Two identical worm gearboxes turn and lift the robot's arm; 300 housings a year, outdoors, greased inside.

Datum: wheel centre, z along the output axis, x along the worm.

- Wheel: 35 diameter, 11 wide.
- Main bearing: 20×32×7, z −15.5 to −8.5; 22×32×4 seal outside it, from z −21.
- Bearing cover: 36.5 diameter, z 14.5 to 26.
- Worm: axis y 23.125, 17.5 diameter; 19 mm bearings, outer ends x −22.5 and 17.
- Spur gears: 20 diameter, x 19.5 to 28.5, on the worm's axis and at y 7, z 8.9; set screws at x 21.75.
- Face y 34.5 takes M4 screws at (x,z) (−11,15), (4,−12.5), (16,−12.5).
- Face x 29 takes M3 screws at (y,z) (4,−8), (29,17), (−12,12).
- Face x −23: M4 (4,3), (−10,12); M3 (23.1,±13); countersunk M3 (0,18), into the bearing cover.
- Face z −21 takes a dust plate's M2 screws at (x,y) (±16,±14.5).
- The lifting gearbox passes the arm's leads: in through face y 34.5 at x 11, z 18, and out by face z 26.
- Face z 26 takes M3 screws at (x,y) (−18,−12), (23,−12), (−18,17), (15,17), and 3 mm dowels at (17,−15), (−11,18.5).

Worm thrust reaches 1400 N, the arm's moment 15 N m.

Gear contact depends on two crossed bores keeping their distance under 1400 N of thrust, so the housing is one block, not two halves. It is milled from 6061, 52 × 54 × 47 mm.

The main bearing and seal share one 31.99 mm bore, into which both are pressed. From the other end come the cover's 36.5 mm seat and a 35.5 mm cavity, which clears the wheel by 0.25 mm all round. The worm's bore is 19.01 mm and 40 mm deep, cut from one side so that both its bearings line up and slide in. A slot 20.6 mm wide, open at the far side, holds the spur gears.

The M4 threads in the face at y 34.5 stand above and below the worm's bore in z, so they can be 7.5 mm deep without meeting it. Some walls are thin: 0.75 mm between the gears' slot and the cover's seat, 1.1 mm beside the spur gears and 1.9 mm behind the worm bearings.

The model, in build123d:

```python
"""Gearbox housing."""

import math
from build123d import *

SEAT_6804 = 31.99
SEAT_19 = 19.01
DOWEL_GRIP = 0.02
WORM_MODULE = 1.25
WORM_D = 15
WHEEL_Z = 25
WORM_Y = (WORM_D + WORM_MODULE * WHEEL_Z) / 2
SPUR_MODULE = 0.8
SPUR_Z = 23
SPUR_L = 9
SPUR_X = 19.5
SPUR_SET = 6.75
MOTOR_Y = 7
MOTOR_Z = math.sqrt((SPUR_MODULE * SPUR_Z) ** 2 - (WORM_Y - MOTOR_Y) ** 2)
BOX_X, BOX_Y, BOX_Z = (-23, 29), (-19.5, 34.5), (-21, 26)
CAVITY_D = 35.5
MAIN_BEARING_Z = -15.5
COVER_D, COVER_Z, COVER_SCREW_Z = 36.5, 14.5, 18
SHIM_T, WORM_BEARING_W = 0.5, 6
WORM_BEARINGS = (BOX_X[0] + SHIM_T, 11)
BOX_END_SCREWS, BOX_DOWELS = [(-18, -12), (23, -12), (-18, 17), (15, 17)], [(17, -15), (-11, 18.5)]  # x, y
BOX_FEET = [(-11, 15), (4, -12.5), (16, -12.5)]  # x, z
BOX_FRONT_SCREWS = [(4, 3), (-10, 12)]  # y, z
PLATE_SCREWS = [(4, -8), (29, 17), (-12, 12)]
RETAINER_STEP = 13
TURRET_X = -58
TURRET_Y = 12
SHOULDER_X = -69
SHOULDER_Y = -6
DUST_SCREWS = (16, 14.5)
PITCH = {1.6: 0.35, 2: 0.4, 2.5: 0.45, 3: 0.5, 4: 0.7, 5: 0.8, 6: 1, 8: 1.25}  # ISO metric coarse
X, Y, Z = Vector(1, 0, 0), Vector(0, 1, 0), Vector(0, 0, 1)


def corners(across, up):
    return [(a * across, b * up) for a in (-1, 1) for b in (-1, 1)]


def outline(points, plane=Plane.XY, radius=0):
    """A closed outline; a point's third number, or else radius, rounds that corner."""
    with BuildSketch(plane) as sketch:
        Polygon(*[p[:2] for p in points], align=None)
        for x, y, r in [(*p, radius)[:3] for p in points]:
            if r:
                fillet(sketch.vertices().sort_by_distance((x, y, 0))[0], r)
    return sketch.sketch


def panel(xs, ys, plane=Plane.XY, radius=0):
    return outline([(xs[0], ys[0]), (xs[1], ys[0]), (xs[1], ys[1]), (xs[0], ys[1])], plane, radius)


def turned(*points):
    """Half the section of a round piece, as (diameter, z) or (diameter, z, chamfer)."""
    plain, section = [Vector(p[0] / 2, p[1]) for p in points], []
    for k, p in enumerate(points):
        beside = (plain[k - 1], plain[(k + 1) % len(plain)])
        section += [plain[k] + (q - plain[k]).normalized() * p[2] for q in beside] if len(p) > 2 else [plain[k]]
    return outline([(p.X, p.Y) for p in section], Plane.XZ)


def drill(spots, along, *steps):
    """Cuts a stepped hole, given as (diameter, depth) from its mouth, into the open piece at each spot."""
    tool = Solid.revolve(turned((0, steps[0][1]), *steps, (0, steps[-1][1])).face(), 360, Axis.Z)
    add([Plane(spot, z_dir=along).location * tool for spot in spots], mode=Mode.SUBTRACT)


def plain(d, depth):
    return (d, 0), (d, depth)


def seat(d, depth, lead=0.5):
    return (d + 2 * lead, 0), (d, lead), (d, depth)


def tapped(d, depth):
    """A blind thread, with its tap drill running on."""
    core = round(d - PITCH[d], 2)
    return (d, 0), (d, depth), (core, depth), (core, depth + 2 * PITCH[d])


def sunk(d, depth):
    """Clearance and countersink for ISO 10642."""
    head, free = 2.24 * d + 0.1, round(1.12 * d, 1)
    return (head, 0), (free, (head - free) / 2), (free, depth)


(x0, x1), (y0, y1), (z0, z1) = BOX_X, BOX_Y, BOX_Z
channel_x, channel_z = TURRET_X - SHOULDER_X, TURRET_Y - SHOULDER_Y
main, worm = MAIN_BEARING_Z + 7, WORM_BEARINGS[1] + WORM_BEARING_W - x0
with BuildPart() as box:
    extrude(outline([(x0, y0, 7), (x1, y0, 4), (x1, y1), (x0, y1)], Plane.XY.offset(z0)), amount=z1 - z0)
    drill([(0, 0, z1)], -Z, *seat(COVER_D, z1 - COVER_Z, 0.3), (CAVITY_D, z1 - COVER_Z), (CAVITY_D, z1 - main - 2), (28, z1 - main - 2), (28, z1 - main))
    drill([(0, 0, z0)], Z, *seat(SEAT_6804, main - z0, 0.3))  # main bearing and lip seal 22 x 32 x 4
    drill([(x0, WORM_Y, 0)], X, *seat(SEAT_19, worm), (15, worm), (15, SPUR_X - x0))
    with BuildSketch(Plane.YZ.offset(SPUR_X - 0.5)):
        SlotCenterPoint(((WORM_Y + MOTOR_Y) / 2, MOTOR_Z / 2), (WORM_Y, 0), SPUR_MODULE * (SPUR_Z + 2) + 0.6)
    extrude(amount=x1 - SPUR_X + 0.5, mode=Mode.SUBTRACT)
    drill([(SPUR_X + SPUR_L - SPUR_SET, y1, 0)], -Y, *plain(3.4, 3))  # reaches the spur gear's set screw
    extrude(panel((channel_x - 5, channel_x + 5), (channel_z - 5, z1 + 6), Plane.XZ.offset(-y1), 4), amount=9, mode=Mode.SUBTRACT)  # way for the leads
    drill([(x, y, z1) for x, y in BOX_END_SCREWS], -Z, *tapped(3, 7))
    drill([(x, y, z1) for x, y in BOX_DOWELS], -Z, *seat(3 - DOWEL_GRIP, 4.5, 0.2), (2.8, 4.5), (2.8, 5.5))
    drill([(x, y, z0) for x, y in corners(*DUST_SCREWS)], Z, *tapped(2, 5.3))
    drill([(x, y1, z) for x, z in BOX_FEET], -Y, *tapped(4, 7.5))
    drill([(x0, y, z) for y, z in BOX_FRONT_SCREWS], X, *plain(4, 11))
    drill([(x0, 0, COVER_SCREW_Z)], X, *sunk(3, 6))
    drill([(x0, WORM_Y, s * RETAINER_STEP) for s in (-1, 1)], X, *tapped(3, 6))
    drill([(x1, y, z) for y, z in PLATE_SCREWS], -X, *tapped(3, 7.5))

result = box.part
```
